- Side wall of an operator's console. One stands on each side, 490 mm apart, and carries all its sheets.
- Datum: the screen's face (x = 0, back is plus) and the console's underside (y = 0).
- Floor: y from 0 to 12, x from -265 to 130 mm.
- Face sheet: x from 0 to 3, up to y = 622. Roof: top at y = 625, front at x = -12.
- Keyboard desk, upper surface through (0, 225), (-45, 215), (-55, 165), (-265, 75) and (-265, 12).
- Removable back cover at x = 130, screwed at y = 60 and 560 with M5.
- Sheets are welded to the cheeks. An operator leans on the desk with 300 N.
- People brush past it.
- 24 a year.

I use the cheek as the frame: one flat plate of 5052-H32, 12 mm thick, laser cut to the console's outline. The alloy welds well to the aluminium sheets between the cheeks.

The outline stands 10 mm proud of the desk and 6 mm above the roof. Thin sheet edges therefore end against a plate, out of the way of hands and sleeves, and there is a corner for the weld. The front and top corners have radii of 8 to 25 mm. Overall it is 405 mm deep and 631 mm high.

The lower front corner has a radius of only 10 mm. With 25 mm, like the corner above it, the floor's square corner would stick out there by 4 mm, at hip height; at 10 mm the cheek just covers it. The laser leaves the plate's edges sharp, and they are what people brush against, so both edges of the outline are broken by 1 mm all round.

Thickness follows from the back cover. Its M5 screws go into the plate's rear edge, and 12 mm leaves 3.5 mm beside each thread, and 2.5 mm at its mouth, between the broken edges. They sit in mid-thickness, so the same piece serves left and right.

The model, in build123d:

```python
"""Console cheek. x runs back from the screen's face, and y up from the console's underside."""

from build123d import *

RIGHT = (1, 0, 0)
BACK = (0, 1, 0)
UP = (0, 0, 1)
HANGING = (Align.CENTER, Align.CENTER, Align.MAX)
PITCH = {3: 0.5, 4: 0.7, 5: 0.8, 6: 1, 8: 1.25, 10: 1.5, 12: 1.75, 16: 2, 20: 2.5, 24: 3}
CORE = {3: 2.5, 4: 3.3, 5: 4.2, 6: 5, 8: 6.8, 10: 8.5, 12: 10.2, 16: 14, 20: 17.5, 24: 21}
CONSOLE_CHEEK = 12
CONSOLE_Z0, CONSOLE_KNEE, CONSOLE_TOP, CONSOLE_BACK = 895, 1120, 1520, 130
CONSOLE_PROUD = 12
DESK = [(0, CONSOLE_KNEE), (-45, 1110), (-55, 1060), (-265, 970), (-265, 907)]  # depth from the screen's face, height above the hall's floor


def at(x=0, y=0, z=0, up=UP, along=None):
    """A place whose z axis points along up, and whose x axis points along along."""
    return Plane((x, y, z), x_dir=along or (BACK if abs(up[0]) > 0.9 else RIGHT), z_dir=up).location


def holes(d, spots, face, depth=None):
    """Holes sunk into a face (a height, or a place); without a depth they go right through."""
    face = face if isinstance(face, Location) else Pos(0, 0, face)
    with Locations(*[face * Pos(*spot) for spot in spots]):
        if depth:
            Cylinder(d / 2, depth, align=HANGING, mode=Mode.SUBTRACT)
        else:
            Hole(d / 2)


def blind_taps(d, spots, face, depth):
    holes(d, spots, face, depth)
    holes(CORE[d], spots, face, depth + 3 * PITCH[d])


def outline(points):
    """A face through points; a third number rounds that corner."""
    with BuildSketch() as sketch:
        with BuildLine():
            Polyline(*[p[:2] for p in points], close=True)
        make_face()
        for x, y, r in (p for p in points if len(p) > 2):
            fillet(sketch.vertices().sort_by_distance((x, y, 0))[0], r)
    face = sketch.sketch.face()
    return face if face.normal_at().Z > 0 else -face


def shifted(points, by):
    """A polyline moved to its left."""
    points = [Vector(*p) for p in points]
    normals = [Vector(0, 0, 1).cross((b - a).normalized()) for a, b in zip(points, points[1:])]
    pairs = zip(normals[:1] + normals, normals + normals[-1:])
    return [tuple(p + (m + n) * (by / (1 + m.dot(n))))[:2] for p, (m, n) in zip(points, pairs)]


BACK_SCREW_ZS = (60, 560)

top, proud = CONSOLE_TOP + 6, shifted(DESK, -10)
shape = [(CONSOLE_BACK, CONSOLE_Z0), (CONSOLE_BACK, top, 10), (-CONSOLE_PROUD - 4, top, 20), (-CONSOLE_PROUD - 4, proud[0][1], 8), (*proud[1], 15), (*proud[2], 8), (*proud[3], 25), (proud[4][0], CONSOLE_Z0, 10)]  # a larger last radius would bare the floor's corner
with BuildPart() as part:
    extrude(outline([(y, z - CONSOLE_Z0, *r) for y, z, *r in shape]), CONSOLE_CHEEK)
    chamfer(part.edges().filter_by(Axis.Z, reverse=True), 1)  # people brush past both edges of the outline
    for z in BACK_SCREW_ZS:
        blind_taps(5, [(0, 0)], at(CONSOLE_BACK, z, CONSOLE_CHEEK / 2, RIGHT), 12)

result = part.part
```
